A USB-C receptacle at the back of a small device needs a board that holds it against the user's plug. 50,000 a year; a stiff plug pushes with 20 N. Datum: inner face of the back wall, on the receptacle's centre line.
- The receptacle's mouth must stand 1.1 mm beyond the datum, into the wall. It is 7.3 mm long.
- Its legs, at ±4.32, are 2.6 and 6.8 mm behind the mouth, 0.9 and 1.4 mm long and 0.25 mm thick.
- The holder has two facing slots, 18.2 mm apart at their bottoms and 1.2 mm high. A plate closes them 8.0 mm from the datum, with a gap 12 mm wide in its middle.
- A lead socket, 6 x 4.25 mm, must lie beyond the plate, its plug entering from the far end.

The plug's push should end on the plate, not on screws or solder in a distant board. So the board is T-shaped: a head 18 mm wide in the slots and a neck 10.4 mm wide through the gap.

The head is 7.8 mm long and its shoulders bear on the plate. Beyond the gap, and less the rounded corner, each has 2.4 mm of contact: 20 / (2 x 2.4 x 1) = 4.2 MPa. When the plug is pulled, the rear edge meets the back wall after 0.15 mm.

FR4 1 mm thick leaves 0.1 mm above and below in the slots. All corners are routed to 0.6 mm, and the inside ones lie within the gap, so they do not hold the shoulders off.

Four slots 0.6 mm wide take the receptacle's legs, so solder through the board carries the push. The neck makes the board 18.5 mm long, enough for the lead socket.

CAD program (CadQuery, mm):

```python
"""Socket board. Its rear edge lies at y = 0, 0.15 mm short of the back wall's inner face, and +y points to that wall. Depths count from the front rim of the device's shell."""

import cadquery as cq

WALL = 1.7
DEPTH = 40
BACK_WALL = DEPTH - WALL  # depth of its inner face
ROUTER_R = 0.6
SPEAKER_T = 7
SPEAKER_GASKET_T, SPEAKER_SQUEEZE = 1.5, 0.35
SPEAKER_FACE = BACK_WALL - SPEAKER_GASKET_T * (1 - SPEAKER_SQUEEZE)
SEAT_DEPTH = SPEAKER_FACE - SPEAKER_T  # rear face of the holder's plate
USB_L = 7.3
USB_OVERHANG = 1.25
USB_LEG_U, USB_LEGS, USB_LEG_SLOT = 4.32, ((1.05, 1.2), (-3.13, 1.7)), 0.6  # each leg's place and its slot's length
USB_BOARD_W = 18
USB_BOARD_L = 18.5
USB_BOARD_T = 1
USB_NECK_W = 10.4
END_PLAY = 0.15
USB_BOARD_EDGE = BACK_WALL - END_PLAY
USB_SHOULDER = USB_BOARD_EDGE - SEAT_DEPTH
USB_AT = (0, USB_OVERHANG - USB_L / 2)


def both(u, v):
    return [(-u, v), (u, v)]


# Its shoulders bear on the holder's plate
board = (
    cq.Workplane("XY")
    .moveTo(0, -USB_SHOULDER / 2)
    .rect(USB_BOARD_W, USB_SHOULDER)
    .extrude(USB_BOARD_T)
    .moveTo(0, -USB_BOARD_L / 2)
    .rect(USB_NECK_W, USB_BOARD_L)
    .extrude(USB_BOARD_T)
    .edges("|Z")
    .fillet(ROUTER_R)
)
for y, length in USB_LEGS:
    board = board.cut(
        cq.Workplane("XY")
        .pushPoints(both(USB_LEG_U, USB_AT[1] + y))
        .slot2D(length, USB_LEG_SLOT, 90)
        .extrude(USB_BOARD_T)
    )

result = board
```
